Each track pod has two side plates with the rollers between them. Besides the pivot hub, two cross pieces must hold the plates apart and stop them racking. That cross piece is your part: 320 a year.

The plates' inner faces are 146 mm apart. They are structural steel, 19.05 and 9.53 mm thick. Seen from the side, with the pivot as zero, the pieces sit at (-58, -62) and (230, -20).

The tightest neighbour is the idler, 256 mm across. When a track is changed, its centre slides to (-207, -87). It must still pass the first cross piece.

Per piece, allow 5 kN along it from skid turns and 2.5 kN across it from shocks, with one plate trying to move past the other. Mud and water reach it.

The idler decides the diameter. From its slid-back centre to the first cross piece is 151 mm; less its radius of 128 mm, that leaves 23 mm. A 38.1 mm tube takes 19 mm of it and clears by 4 mm.

With both ends welded, 2.5 kN across bends the tube by 2.5 × 73 = 183 N m at each plate. A 4.76 mm wall gives a section modulus of 3,710 mm³, so 49 MPa. The 5 kN along it adds 10 MPa. S355 has ample reserve, and it matches the plates for welding.

The piece is tube sawn square to 146 mm, with no holes or turned ends. Its length sets the plates' spacing, so the saw stop matters more than anything else here. One length serves both positions.

The model, in build123d:

```python
"""Pod tie."""

from build123d import *

PLATE_V, SHIM = 72, (50, 2)  # half an axle's length; the fork is wider by a pack of shims, which takes up what welding and coat leave
OUTER_V = PLATE_V + SHIM[1]
TIE_D = 38.1
TIE_WALL = 4.76
LOW = (Align.CENTER, Align.CENTER, Align.MIN)
CUT = Mode.SUBTRACT


def tube(d, wall, length):
    """Sawn round tube or bar, standing on z = 0."""
    Cylinder(d / 2, length, align=LOW)
    if wall:
        Cylinder(d / 2 - wall, length, align=LOW, mode=CUT)


with BuildPart() as part:
    tube(TIE_D, TIE_WALL, PLATE_V + OUTER_V)

result = part.part
```
